A furnace cabinet has a welded frame 860 wide and 750 deep, of 35 mm square members. The member along its top rear edge must stay off until a large vessel has been craned in, and then close the frame from above. It sits on two rear posts, 35 square, whose tops lie 35 below the frame's top and whose outer faces are flush with its corners. Each post is closed by a steel plug 12.7 thick and 31 square, which can be drilled to suit. The top side members meet it at 45° in both corners. It carries covers that load it with up to 200 N, taken at mid-span. Nothing may stand above its top face, where a flat roof adjoins. The air around it is warm and dry; 60 are needed a year.

The member has to match its neighbours and come on last, so it is the same 35 x 35 tube with a 2 mm wall, in S235, sawn to 860 with a mitre at each end. The load is small: 200 x 790 / 4 on a section modulus of 2630 mm³ gives 15 MPa.

One M8 screw goes down into each post. In the middle of the post it would fall exactly on the mitre. I move it 7 inward and 7 rearward, to 405.5 from the rail's middle and 10.5 from the rear face.

The screw's head must not stand proud, and clamping across the hollow tube would crush it. So the upper wall has a 14 hole that lets the 13 head through, and the lower wall a 9 hole. The head bears on the lower wall, directly over the plug.

The model, in build123d:

```python
"""Top rear rail. Its origin is the middle of the tube; its rear face looks toward -y, its top toward +z."""

from build123d import *

CLEAR = {3: 3.4, 4: 4.5, 5: 5.5, 6: 6.6, 8: 9, 10: 11}  # clearance holes, ISO 273
WIDTH = 860
TUBE, TUBE_R = 35, 3
TUBE_WALL = 2
BAY_W = WIDTH - 2 * TUBE
RAIL_BOLT_EDGE = 10.5
RAIL_KEY_HOLE = 14
RAIL_BOLTS_AT = [(side * (BAY_W / 2 + RAIL_BOLT_EDGE), RAIL_BOLT_EDGE - TUBE / 2) for side in (-1, 1)]
SIDES = (-1, 1)


def tube(length, mitred=False):
    """Square tube along x; mitres leave the long side at -y."""
    with BuildPart() as member:
        with BuildSketch(Plane.YZ):
            RectangleRounded(TUBE, TUBE, TUBE_R)
            RectangleRounded(TUBE - 2 * TUBE_WALL, TUBE - 2 * TUBE_WALL, TUBE_R - TUBE_WALL, mode=Mode.SUBTRACT)
        extrude(amount=length / 2, both=True)
        if mitred:
            for side in SIDES:
                split(bisect_by=Plane((side * (length - TUBE) / 2, 0, 0), z_dir=(-side, -1, 0)))
    return member.part


with BuildPart() as rail:
    add(tube(WIDTH, mitred=True))
    with Locations(*[(x, y, TUBE / 2) for x, y in RAIL_BOLTS_AT]):
        Hole(CLEAR[8] / 2)
        Hole(RAIL_KEY_HOLE / 2, TUBE / 2)

result = rail.part
```
